In the travelling column of a robot's lift, this post is the near side wall and also carries one of the two rails for the stage inside; 200 are needed a year, and the far post can share its section. Measured from the column's outer side and the front of its back plate, the rail is 20 mm wide with its middle at 37 mm and its base at 36 mm, has M5 holes at 60 mm pitch and carries blocks 44 mm wide, while the post ends 123 mm out at a flat front cover and stands between floor and top plates 539 mm apart. Each block pushes sideways with about 1.3 kN and pulls outward with an estimated 0.8 kN, and a grease gun must reach the blocks from the side, 235 mm above the floor plate.

The rail has to stand 36 mm in front of the back plate, so the foot of this L-shaped post is made deep enough to be its base. Post, rail support and side wall are then one extrusion in 6063-T6, sawn to length and milled. From a solid bar of 50 x 123 mm, half would be cut away.

The extruded foot is 38 mm deep. Milling takes 2 mm off for the rail's seat and leaves a shoulder on the outer side, which sets the rail straight. The web is 14 mm thick, and its inner face clears the blocks by 1 mm.

The opposite rail is on another post, so the two must be set parallel. Two 6 mm dowels, 300 mm apart, press into 5.98 mm holes in the foot and place it on the back plate. Nine M6 screws hold it there.

A window of 44 x 50 mm in the web lets the grease gun in, with two M4 threads for its access plate.

The part in CadQuery (millimetres):

```python
"""Moving near post.

x = 0 is the back of the 12 mm back plate, whose front is at x = -12, and the column's front lies toward -x.
y = 0 is the column's middle, with this post's outer side at y = -220; z = 0 is the top of the floor plate.
"""

import cadquery as cq

COLUMN_HALF, COLUMN_H = 220, 539  # height between floor plate and top plate
BACK_T, WEB_T = 12, 14
WEB_IN, WEB_MID = COLUMN_HALF - WEB_T, COLUMN_HALF - WEB_T / 2
POST_SCREW_Y = 197.5
RAIL_W = 20
RAIL_H = 17.5
RAIL_PITCH = 60
RAIL_SINK = 8.5
RAIL_Z = 255
POST_FILLET = 2
MOVING_D = 138
MOVING_FLOOR = 18
MOVING_TOP = 10
FRONT_T = 3
SHEET = 1.5
MOVING_FRONT = FRONT_T - MOVING_D
MOVING_FOOT = (-50, 170)
MOVING_RAIL = (-48, 183)
MOVING_ACCESS = (-61.5, 235)
MOVING_ACCESS_PITCH = 66
DOWEL_D, DOWEL_L, DOWEL_SUNK, DOWEL_GRIP = 6, 16, 5, 0.02
PITCH = {3: 0.5, 4: 0.7, 5: 0.8, 6: 1}
MOVING_RIM = [(-100, WEB_MID), (-43, WEB_MID), (-42, 177)]


def tap(body, plane, d, reach, points):
    """Blind tapped holes along the plane's normal: the thread past the screw's tip and the core hole past the thread."""
    pitch = PITCH[d]
    end = reach + 1.5 * pitch
    places = plane.pushPoints(points)
    thread = places.circle(d / 2).extrude(end)
    core = places.circle((d - pitch) / 2).extrude(end + 2 * pitch)
    return body.cut(thread).cut(core)


# An L: the web is the column's side, the foot lies on the back plate.
part = (
    cq.Workplane("XY")
    .polyline([
        (-BACK_T, -MOVING_FOOT[1]),
        (MOVING_FOOT[0], -MOVING_FOOT[1]),
        (MOVING_FOOT[0], -WEB_IN),
        (MOVING_FRONT, -WEB_IN),
        (MOVING_FRONT, -COLUMN_HALF),
        (-BACK_T, -COLUMN_HALF),
    ])
    .close()
    .extrude(COLUMN_H)
    .edges(cq.selectors.NearestToPointSelector((MOVING_FOOT[0], -WEB_IN, COLUMN_H / 2)))
    .fillet(POST_FILLET)
)

# seat and shoulder of the rail
seat = (
    cq.Workplane("XY")
    .moveTo(MOVING_FOOT[0], -MOVING_FOOT[1])
    .lineTo(MOVING_RAIL[0], -MOVING_FOOT[1])
    .lineTo(MOVING_RAIL[0], -(MOVING_RAIL[1] + RAIL_W / 2))
    .lineTo(MOVING_FOOT[0], -(MOVING_RAIL[1] + RAIL_W / 2))
    .close()
    .extrude(COLUMN_H)
)
part = part.cut(seat)

# rail screws M5x16
part = tap(part, cq.Workplane("YZ", origin=(MOVING_RAIL[0], -MOVING_RAIL[1], RAIL_Z)),
           5, RAIL_SINK + 16 - RAIL_H, [(0, RAIL_PITCH * k) for k in range(-4, 5)])

# dowel holes
dowels = (
    cq.Workplane("ZY", origin=(0, -POST_SCREW_Y, 0))
    .pushPoints([(124, 0), (424, 0)])
    .circle((DOWEL_D - DOWEL_GRIP) / 2)
    .extrude(DOWEL_SUNK + DOWEL_L + 3)
)
part = part.cut(dowels)

# post screws M6x20
part = tap(part, cq.Workplane("ZY", origin=(-BACK_T, -POST_SCREW_Y, 0)),
           6, 6.5 + 20 - BACK_T, [(514 - 60 * k, 0) for k in range(9)])

# top screws M5x12
part = tap(part, cq.Workplane("YX", origin=(0, 0, COLUMN_H)),
           5, 5.5 + 12 - MOVING_TOP, [(-y, x) for x, y in MOVING_RIM])

# floor screws M5x20
part = tap(part, cq.Workplane("XY"),
           5, 7 + 20 - MOVING_FLOOR, [(x, -y) for x, y in MOVING_RIM[:2]])

# front screws M3x10
part = tap(part, cq.Workplane("YZ", origin=(MOVING_FRONT, -WEB_MID, 0)),
           3, 10 - FRONT_T, [(0, 20 + 160 * k) for k in range(4)])

# for the grease gun
access = (
    cq.Workplane("XY")
    .box(MOVING_FOOT[0] - 2 + 96, WEB_T, 50)
    .edges("|Y")
    .fillet(6)
    .translate(((MOVING_FOOT[0] - 2 - 96) / 2, -WEB_MID, MOVING_ACCESS[1]))
)
part = part.cut(access)

# access cover screws M4x8
part = tap(part, cq.Workplane("ZX", origin=(MOVING_ACCESS[0], -COLUMN_HALF, MOVING_ACCESS[1])),
           4, 8 - SHEET, [(-MOVING_ACCESS_PITCH / 2, 0), (MOVING_ACCESS_PITCH / 2, 0)])

result = part
```
